The left leg of a walking exoskeleton hangs from the pelvis on a free sideways hinge. This part is the pelvis half of that hinge. The datum is the hinge axis, which runs front to back.

- The hinge pin is 10 mm in diameter.
- The leg's tongue is 22 mm wide and 32 mm from front to back over its bush flanges. Its square end reaches 11 mm above the axis.
- The leg has a flat shoulder 14 mm below the axis. It must meet a stop at 15 degrees inward and at 25 degrees outward.
- A bridge tube of 22.225 mm diameter arrives from behind, 31 mm above the axis, and must be fixed for good.
- A belt plate lies against a flat face 19 mm inboard of the axis. Its two M6 threads are 31 mm above the axis, 11 mm either side of it front to back.
- The hip drive twists the hinge with up to 54 N m about the sideways axis.
- Quantity: five a year.

Slotted from below, a 38 × 50 mm block of 6061-T6 becomes a fork. The slot is 32.2 mm wide, which leaves 0.1 mm a side, and its legs are 8.9 mm thick. Their centres are 41 mm apart, so 54 N m loads each with 1.3 kN, or 15 MPa on the pin.

The fork's underside has two slanted flats, each 14 mm from the axis, that meet the leg's shoulder at 15 and 25 degrees. Left sharp, the ridge between them would reach 0.8 mm into the shoulder when the leg hangs straight. A 20 mm radius clears it by 0.4 mm.

The tube is bonded in a 22.35 mm socket, 46 mm deep, bored from the rear. The belt plate's M6 screws pass through block and tube together, so they also lock the bond.

The block is profiled, reamed and bored before the fork is slotted.

The model, in FreeCAD:

```python
"""Hip block left. A fork whose two slanted flats end the sideways swing, with a socket for the bridge in its rear face.

The origin is on the hip drive's axis, 76 below the hinge axis and 7 outboard of it, midway between the fork's legs.
X points outward, Y to the rear and Z up.
"""

from math import cos, radians, sin
import FreeCAD as App
import Part
from FreeCAD import Vector

SIDE_RANGE = (-15, 25)  # passive sideways hinge of the hip
CLEAR = {2.5: 2.9, 3: 3.4, 4: 4.5, 5: 5.5, 6: 6.6}
LEAD_IN = 0.5
HINGE_X, HINGE_Z, HINGE_PIN_D, HINGE_STOP = -7, 76, 10, 14
BLOCK_X = (-26, 12)
BLOCK_HALF = 25
BLOCK_TOP = 122
TONGUE_HALF = 15
BUSH_FLANGE = 1
FORK_PLAY = 0.1
FORK_TOP = 92
BLOCK_BOLT_Y, BLOCK_BOLT_Z, BLOCK_BOLT_BORE, BLOCK_BOLT_SINK = 11, 107, 11, 5
BLOCK_SEAM_W, BLOCK_SEAM_DEPTH = 1.6, 0.5
BRIDGE_SOCKET = 46
BRIDGE_BORE = 22.35
RIDGE_R = 20


def on_face(x, points, way):
    return [(Vector(x, y, z), Vector(way, 0, 0)) for y, z in points]


def drill(shape, mouths, d, depth, lead_in=0.0):
    """Drill from each mouth, a point and the way out of the material."""
    for at, way in mouths:
        shape = shape.cut(Part.makeCylinder(d / 2, depth, at, -way))
        if lead_in:
            shape = shape.cut(Part.makeCone(d / 2 + lead_in, d / 2, lead_in, at, -way))
    return shape


BLOCK_BOLTS = [(-BLOCK_BOLT_Y, BLOCK_BOLT_Z), (BLOCK_BOLT_Y, BLOCK_BOLT_Z)]
side = 1

inward, outward = map(radians, SIDE_RANGE)
flat = lambda x, a: Vector(x, -BLOCK_HALF, HINGE_Z - (HINGE_STOP - (x - HINGE_X) * sin(a)) / cos(a))
ridge = flat(HINGE_X + HINGE_STOP * sin((inward + outward) / 2) / cos((outward - inward) / 2), inward)

# the ridge between the flats is rounded; the round's centre lies on the line from the ridge through the hinge axis
centre = ridge + (Vector(HINGE_X, -BLOCK_HALF, HINGE_Z) - ridge) * (RIDGE_R / HINGE_STOP)
arc_start, arc_mid, arc_end = [centre + Vector(sin(a), 0, -cos(a)) * RIDGE_R for a in (inward, 0, outward)]
sides = Part.makePolygon([
    arc_end,
    flat(BLOCK_X[1], outward),
    Vector(BLOCK_X[1], -BLOCK_HALF, BLOCK_TOP),
    Vector(BLOCK_X[0], -BLOCK_HALF, BLOCK_TOP),
    flat(BLOCK_X[0], inward),
    arc_start,
])
outline = Part.Wire([Part.Arc(arc_start, arc_mid, arc_end).toShape()] + sides.Edges)
block = Part.Face(outline).extrude(Vector(0, 2 * BLOCK_HALF, 0))

fork_half = TONGUE_HALF + BUSH_FLANGE + FORK_PLAY
block = block.cut(Part.makeBox(2 * BLOCK_HALF, 2 * fork_half, FORK_TOP, Vector(HINGE_X - BLOCK_HALF, -fork_half, 0)))
block = drill(block, [(Vector(HINGE_X, s * BLOCK_HALF, HINGE_Z), Vector(0, s, 0)) for s in (-1, 1)], HINGE_PIN_D, BLOCK_HALF, LEAD_IN)
block = drill(block, on_face(BLOCK_X[1], BLOCK_BOLTS, 1), CLEAR[6], BLOCK_X[1] - BLOCK_X[0])
block = drill(block, on_face(BLOCK_X[1], BLOCK_BOLTS, 1), BLOCK_BOLT_BORE, BLOCK_BOLT_SINK)
block = block.cut(Part.makeBox(
    2 * BLOCK_SEAM_DEPTH, 2 * BLOCK_HALF, BLOCK_SEAM_W,
    Vector(BLOCK_X[1] - BLOCK_SEAM_DEPTH, -BLOCK_HALF, BLOCK_BOLT_Z - BLOCK_SEAM_W / 2),
))
block = drill(block, [(Vector(HINGE_X, side * BLOCK_HALF, BLOCK_BOLT_Z), Vector(0, side, 0))], BRIDGE_BORE, BRIDGE_SOCKET, LEAD_IN)

result = block.removeSplitter()
Part.show(result)
```
